This part brings one pole's current up through the floor of an SF6-filled epoxy tank, from the cable to the lower fixed contact. There are three in a switch, so 1,800 a year.

Take the cable lug's face as datum, on the vertical axis. An M8 screw holds the lug and may enter 20 mm. The contact's seat is 173 mm above. Its foot is 28 mm across, with an M8 screw on the axis entering 16 mm and two 4 mm dowels, 17 mm apart, that enter 6 mm and must slip in.

The tank's resin is cast round the part from 12 mm above the lug face to 1.5 mm below the seat. Most of that lies in a bushing core of 48 mm diameter. The joint must hold gas at 1.2 bar gauge, and the part must not turn or pull out when the screws are tightened. It carries 630 A continuously and 25 kA for 2 s, at 40.5 kV.

The current sets the section and the resin sets the outline. It is turned from copper bar.

The shank is 21 mm in diameter, which leaves 13.5 mm of resin round it in the 48 mm core. The least section is just above the hexagon, where the lower screw's core hole still runs: 346 − 36 = 310 mm². At 25 kA that is 81 A/mm², which warms it by 81² × 2 × 0.0175 / 3.45 = 67 K in 2 s.

The top widens to 30 mm, so the contact's 28 mm foot bears fully and the dowels have metal round them. Their holes are 4.1 mm, a slip fit.

The lower end is a hexagon, 22 mm across flats and 22 mm long. Its upper 10 mm lies in the resin and stops the part turning. Hexagon and head are both wider than the shank, so it cannot pull out either way. The shank is knurled, though drawn plain. Only the ends are silvered; the rest is blasted and primed for a gas-tight bond.

The model, in build123d:

```python
"""Lower conductor."""

from functools import cache
from math import cos, dist, radians, tan
from build123d import *

BOTTOM_H = -290
LOWER_HEX = 22
LOWER_HEX_L, LOWER_SHANK_D = 22, 21
LOWER_HEAD_D, LOWER_HEAD_L = 30, 16
SHANK_BLEND = 3
LOWER_THREAD = (8, 20)
LOWER_SEAT_H = -117
CONTACT_TAP = 18
KEY_PIN_X = 8.5
KEY_PIN_SLIP_D, KEY_PIN_DEPTH = 4.1, 8
PITCH = {4: 0.7, 6: 1, 8: 1.25, 10: 1.5}
TAP_DRILL = {4: 3.3, 6: 5, 8: 6.8, 10: 8.5}
DRILL_POINT = 118  # degrees
TAP_RUNOUT = 3  # pitches drilled beyond a blind thread
MOUTH = 0.3  # chamfer of a hole


def outline(points, plane=Plane.XY):
    """A closed sketch through (u, v) or (u, v, corner radius)."""
    with BuildSketch(plane) as sketch:
        with BuildLine():
            Polyline(*[p[:2] for p in points], close=True)
        make_face()
        for radius in sorted({p[2] for p in points if len(p) == 3}):
            corners = [p[:2] for p in points if p[2:] == (radius,)]
            fillet([v for v in sketch.vertices() if any(dist((v.X, v.Y), p) < 0.01 for p in corners)], radius)
    return sketch.sketch


def half_section(*points):
    """The section of a round piece, as (radius, z), to revolve about Z."""
    return outline(points, Plane.XZ)


def both(places):
    return [side * place for place in places for side in (-1, 1)]


@cache
def hexagon(flats, length, bevel=(True, True)):
    """A hexagon on z = 0, flats toward y, its corners turned off at either end."""
    corner = flats / 2 / cos(radians(30)) + 0.1
    low, high = ((corner - flats / 2) * tan(radians(35)) * end for end in bevel)
    with BuildPart() as part:
        with BuildSketch():
            RegularPolygon(flats / 2, 6, major_radius=False)
        extrude(amount=length)
        if any(bevel):
            revolve(half_section((0, 0), (flats / 2 - 0.1, 0), (corner, low), (corner, length - high), (flats / 2 - 0.1, length), (0, length)), Axis.Z, mode=Mode.INTERSECT)
    return part.part


def drill_tip(d):
    return d / 2 / tan(radians(DRILL_POINT / 2))


@cache
def drilled(d, depth):
    """A blind hole from z = 0 downward, with the drill's point below it."""
    with BuildPart() as part:
        revolve(half_section((0, 0), (d / 2, 0), (d / 2, -depth), (0, -depth - drill_tip(d))), Axis.Z)
    return part.part


@cache
def tapped(size, depth):
    """A blind tapped hole from z = 0 downward, with its chamfer and core hole."""
    with BuildPart() as part:
        revolve(half_section((0, 0), (size / 2 + MOUTH, 0), (size / 2, -MOUTH), (size / 2, -depth), (0, -depth)), Axis.Z)
        add(drilled(TAP_DRILL[size], depth + TAP_RUNOUT * PITCH[size]))
    return part.part


def down(x, y, h):
    return Location((x, y, h), (180, 0, 0))


@cache
def make_lower_conductor(solid=False):
    """Its cable face is z = 0. Hexagon and knurled shank key it in the resin."""
    length, head, shank = LOWER_SEAT_H - BOTTOM_H, LOWER_HEAD_D / 2, LOWER_SHANK_D / 2
    with BuildPart() as part:
        revolve(half_section((0, LOWER_HEX_L), (shank, LOWER_HEX_L), (shank, length - LOWER_HEAD_L - 2 * (head - shank), SHANK_BLEND),
                             (head, length - LOWER_HEAD_L, SHANK_BLEND), (head, length, 1), (0, length)), Axis.Z)
        add(hexagon(LOWER_HEX, LOWER_HEX_L, (True, False)))
        if not solid:
            with Locations(down(0, 0, 0)):  # cable face, ISO M8
                add(tapped(*LOWER_THREAD), mode=Mode.SUBTRACT)
            with Locations((0, 0, length)):
                add(tapped(8, CONTACT_TAP), mode=Mode.SUBTRACT)
            with Locations(*[(0, y, length) for y in both([KEY_PIN_X])]):
                add(drilled(KEY_PIN_SLIP_D, KEY_PIN_DEPTH), mode=Mode.SUBTRACT)
    return part.part


result = make_lower_conductor()
```
